Under each motor of a spraying drone sits a pod, and this part closes it from below. Datum: the motor's axis and the arm tube's axis, x outward. The pod's rim is a teardrop, 36 mm in radius round the motor and 38 mm wide at x = -44.5, where the 30 mm tube ends and the controller's wires come out of it. Pod and lid clamp the tube from there to x = -85, and lift presses it down on the lid with about 170 N. A 1.5 mm gasket between them works at 1 mm.

M3 screws come from above at x = -77.5 and -69.5, y ±20.5; the pod has M3 threads at x = 19, y ±23, for two screws from below, each with a 1 mm aluminium ring in the gasket's gap. A speed controller, 42 x 38 mm at x = -9, gives off about 15 W through a 40 x 36 mm pad, 1.4 mm thick when squeezed, from its underside 8.8 mm below the tube's axis. On some arms a spray stem with a 12.5 mm long M10 stud hangs at x = 20. 3,000 a year, in spray.

It has to seal, clamp and cool at once, which points to metal, and 3,000 a year justify a die. A380 casts well at 1.8 mm of wall. Holes are drilled and tapped afterwards, and paint covers the outside.

The floor's inner face lies 10.2 mm below the tube's axis, exactly the controller's underside plus the squeezed pad. With a pad of 3 W/m·K, 15 W raises the controller about 5 K over the floor. Nine fins, 6 mm high at 6 mm pitch, shed it under the rotor.

Half of a 30 mm saddle holds the tube, with tapped ears 6 mm thick for the four upper screws. Both this half and the rim stop 0.5 mm below the tube's axis, which leaves the gasket its gap.

The M10 thread runs through a boss 20 mm across outside and 15 mm inside. A cross rib leads a knock on the stem toward the two lid screws. Every lid has the thread; arms without a nozzle get a plug, so one casting serves all six.

This thread and the two 3.4 mm holes for the lid screws open into the pod inside the gasket, and left dry they would let spray creep up to the controller. So stem or plug goes in with medium threadlocker all round the M10 thread, of a grade that also cures on stainless steel and anodising, and each lid screw with a bead of neutral-cure silicone round its shank, under the head. Both still come undone with hand tools, and are cleaned off and renewed each time.

The part in build123d (millimetres):

```python
"""Pod lid."""

import math
from build123d import *

MOTOR_R = 1407 / 2
CAST_DRAFT = 1.5
M3_CLEAR = 3.4
GASKET_SET = 1
PIVOT_R = 327
TUBE_D = 30
TUBE_START = 20
TUBE_L = 312
POD_R = 36
POD_WALL = 1.8
NECK_W = 38
NECK_X = PIVOT_R + TUBE_START + TUBE_L - MOTOR_R  # the tube ends here
SADDLE_X, SADDLE_D = -85, 35
SADDLE_SCREWS = [(x, y) for x in (-77.5, -69.5) for y in (-20.5, 20.5)]
SADDLE_EAR = (16, 48)
LID_EAR_T = 6.5
POD_GAP = GASKET_SET / 2
LID_H, FIN_H, FIN_T, FIN_PITCH, WAY_W = 12, 6, 1.8, 6, 11
LID_SCREWS = ((19, 23), (19, -23))
BOSS_D = 7
LID_FLOOR = POD_WALL - LID_H
STEM_X = 20
STEM_D = 14
STEM_STUD = 10
STUD_L = 12.5
STEM_BOSS_D = 20
CUT = Mode.SUBTRACT


def polar(angle, r, aside=0.0):
    """The point r out along a ray, and so far to its left."""
    c, s = math.cos(math.radians(angle)), math.sin(math.radians(angle))
    return r * c - aside * s, r * s + aside * c


def pin(d, a, b, draft=0.0):
    """A cylinder from a to b; with draft it narrows toward b."""
    way = Vector(b) - Vector(a)
    plane, less = Plane(a, z_dir=way), way.length * math.tan(math.radians(draft))
    return Solid.make_cone(d / 2, d / 2 - less, way.length, plane) if draft else Solid.make_cylinder(d / 2, way.length, plane)


def rod(d, a, b, draft=0.0, mode=Mode.ADD):
    add(pin(d, a, b, draft), mode=mode)


def posts(d, points, z0, z1, draft=0.0, mode=Mode.ADD):
    add([pin(d, (x, y, z0), (x, y, z1), draft) for x, y in points], mode=mode)


def holes(d, points, z0, z1, draft=0.0):
    posts(d, points, z0, z1, draft, CUT)


def outline(points, plane=Plane.XY, corner=0.0):
    """A closed polygon as a sketch, with rounded corners."""
    points = list(points)
    if sum(a[0] * b[1] - b[0] * a[1] for a, b in zip(points, points[1:] + points[:1])) < 0:
        points.reverse()
    with BuildSketch(plane) as sketch:
        Polygon(*points, align=None)
        if corner:
            fillet(sketch.vertices(), corner)
    return sketch.sketch


def both_sides(points, across="x"):
    """Half an outline and its mirror image."""
    other = [(-x, y) if across == "x" else (x, -y) for x, y in reversed(points)]
    return list(points) + [p for p in other if p not in points]


def block(x0, x1, y0, y1, z0, z1, draft=0.0, corner=0.0, mode=Mode.ADD):
    """A box; with draft it narrows from z0 toward z1."""
    base = outline([(x0, y0), (x1, y0), (x1, y1), (x0, y1)], Plane.XY.offset(z0), corner).face()
    extrude(base if z1 > z0 else -base, abs(z1 - z0), taper=draft, mode=mode)


def pod_plan(inset=0.0):
    """The teardrop of the pod."""
    r, x, y = POD_R - inset, NECK_X + inset, NECK_W / 2 - inset * 0.6
    touch = polar(math.degrees(math.atan2(y, x) - math.acos(r / math.hypot(x, y))), r)
    with BuildSketch() as plan:
        with BuildLine():
            Polyline(touch, (x, y), (x, -y), (touch[0], -touch[1]))
            ThreePointArc((touch[0], -touch[1]), (r, 0), touch)
        make_face()
    return plan.sketch


def pod_body(height, inset=0.0):
    """From the parting up, or down for the lid."""
    with BuildPart() as body:
        extrude(pod_plan(inset), abs(height), dir=(0, 0, height))
        draft(body.faces().filter_by(Plane.XY, reverse=True), Plane.XY if height > 0 else -Plane.XY, CAST_DRAFT)
        fillet(body.edges().group_by(Axis.Z)[-1 if height > 0 else 0], 1 if inset else 2)
    return body.part


def pod_half(height, roof, ear):
    """The shell that pod and lid have in common, with half of the tube clamp."""
    side = math.copysign(1, height)
    middle = (SADDLE_SCREWS[0][0] + SADDLE_SCREWS[-1][0]) / 2
    with BuildPart() as half:
        rod(SADDLE_D, (SADDLE_X, 0, 0), (0, 0, 0))
        block(SADDLE_X, NECK_X + 2.4, -POD_R, POD_R, side * POD_GAP, side * SADDLE_D, CAST_DRAFT, mode=Mode.INTERSECT)
        block(middle - SADDLE_EAR[0] / 2, middle + SADDLE_EAR[0] / 2, -SADDLE_EAR[1] / 2, SADDLE_EAR[1] / 2, side * POD_GAP, side * ear, CAST_DRAFT, 3)
        add(pod_body(height))
        add(pod_room(height, roof), mode=CUT)
        add(lid_bosses(height - side * (roof - 0.5)))
        split(bisect_by=Plane.XY.offset(side * POD_GAP), keep=Keep.TOP if side > 0 else Keep.BOTTOM)
    return half.part


def pod_room(height, roof, reach=SADDLE_X):
    side = math.copysign(1, height)
    with BuildPart() as room:
        rod(TUBE_D, (reach, 0, 0), (0, 0, 0))
        block(reach - 1, NECK_X + 0.4, -POD_R, POD_R, 0, side * SADDLE_D, CAST_DRAFT, mode=Mode.INTERSECT)
        add(pod_body(height - side * roof, POD_WALL))
        way = both_sides([(WAY_W, 0), (WAY_W - 3, side * 9)])  # for the wires
        extrude(outline(way, Plane.YZ.offset(NECK_X - 1)), 5)
    return room.part


def lid_bosses(root):
    """Two bosses that run into the wall, from their root to the parting."""
    with BuildPart() as bosses:
        for x, y in LID_SCREWS:
            out, r = math.degrees(math.atan2(y, x)), math.hypot(x, y)
            corners = [polar(out, along, side * half) for along, half, side in ((r - BOSS_D / 2, 3.2, 1), (POD_R + 4, 7, 1), (POD_R + 4, 7, -1), (r - BOSS_D / 2, 3.2, -1))]
            base = outline(corners, Plane.XY.offset(root), 3).face()
            loft([base, Face(base.outer_wire().offset_2d(-abs(root) * math.tan(math.radians(CAST_DRAFT)))).moved(Pos(0, 0, -root))], ruled=True)
        posts(2 * POD_R - POD_WALL - 0.6, [(0, 0)], 0, root, CAST_DRAFT, Mode.INTERSECT)
    return bosses.part


drilled = True

low = -LID_H - FIN_H
with BuildPart() as lid:
    add(pod_half(-LID_H, POD_WALL, LID_EAR_T))
    for k in range(-4, 5):  # cooling fins
        y = k * FIN_PITCH
        start, end = ((-40, 33), (-40, 32), (-40, 30), (-36, 14), (-25, 13))[abs(k)]
        block(start, end, y - FIN_T / 2, y + FIN_T / 2, -LID_H + 0.5, low, CAST_DRAFT)
    block(STEM_X - FIN_T, STEM_X + FIN_T, -17, 17, -LID_H + 0.5, low, CAST_DRAFT)  # leads a knock on the stem toward the screws
    posts(STEM_BOSS_D, [(STEM_X, 0)], -LID_H + 0.5, low, CAST_DRAFT)
    posts(STEM_D + 1, [(STEM_X, 0)], LID_FLOOR - 0.5, low + STUD_L, CAST_DRAFT)
    holes(STEM_STUD - 2, [(STEM_X, 0)], low, 0, CAST_DRAFT)
    if drilled:
        holes(STEM_STUD, [(STEM_X, 0)], low, 0)  # takes a nozzle stem or a plug, sealed by threadlocker all round
        holes(M3_CLEAR, LID_SCREWS, -LID_H, 0)  # sealed by silicone under the screws' heads
        holes(3, SADDLE_SCREWS, -LID_EAR_T, 0)

result = lid.part
```
